Two folding legs of a rover are held by friction while a hand moves them. They turn on parallel 12 mm pins 46 mm apart. On each pin a disc spring, 25 mm across, pushes with 580 N toward a plastic friction washer 32 mm in diameter with a 12.2 mm bore. The part wanted goes between springs and washers: it must spread the load over each washer and must not turn with the leg, which drags on it with about 1.5 N m. It lies in two round recesses 33 mm across and 2.6 deep, which also take the springs, pressed down to 1 mm, and a 0.5 mm seat ring behind each; the washers start 0.1 mm outside the recesses. The passage between the two recesses narrows to 15 mm. Sand and dust get in. Four are needed a year.

A loose ring on each pin would turn with its leg and grind on the spring. Joining both rings into one plate stops that with no extra piece, since each pin holds the other ring still. The drag of 1.5 N m becomes only 1.5 / 0.046 = 33 N at the far pin.

Each end is a 32 mm disc that covers its washer fully. The spring's 580 N then averages 0.84 MPa on the plastic. A bar 12 mm wide joins the discs and clears the passage by 1.5 mm on each side. The bores are 12.2 mm, so the plate can slide along both pins as the washers wear.

I choose 1.21 mm stainless 304, because the spring's narrow rim would dent aluminium and plain steel would rust. The flat shape is laser-cut, then tumbled so that no burr cuts the washers.

The part in build123d (millimetres):

```python
"""Pressure plate. Both fold pins keep it from turning. A disc spring on each squeezes a leg between two acetal washers:
2.9 N m of friction against 2.3 from the leg's weight and a separate spring that helps to spread the legs, so a leg stays where it is put."""

from build123d import *

FOLD_U = 23
FOLD_PIN_D = 12
FRICTION_D, PRESSURE_T, WASHER_BORE = 32, 1.21, 12.2


def punch(points, d):
    with Locations(*points):
        Circle(d / 2, mode=Mode.SUBTRACT)


FOLD_PINS = [(side * FOLD_U, 0) for side in (1, -1)]

with BuildPart() as plate:
    with BuildSketch() as shape:
        Rectangle(2 * FOLD_U, FOLD_PIN_D)
        with Locations(*FOLD_PINS):
            Circle(FRICTION_D / 2)
        fillet(shape.vertices().filter_by(lambda v: abs(abs(v.Y) - FOLD_PIN_D / 2) < 0.01), 1)
        punch(FOLD_PINS, WASHER_BORE)
    extrude(amount=PRESSURE_T)

result = plate.part
```
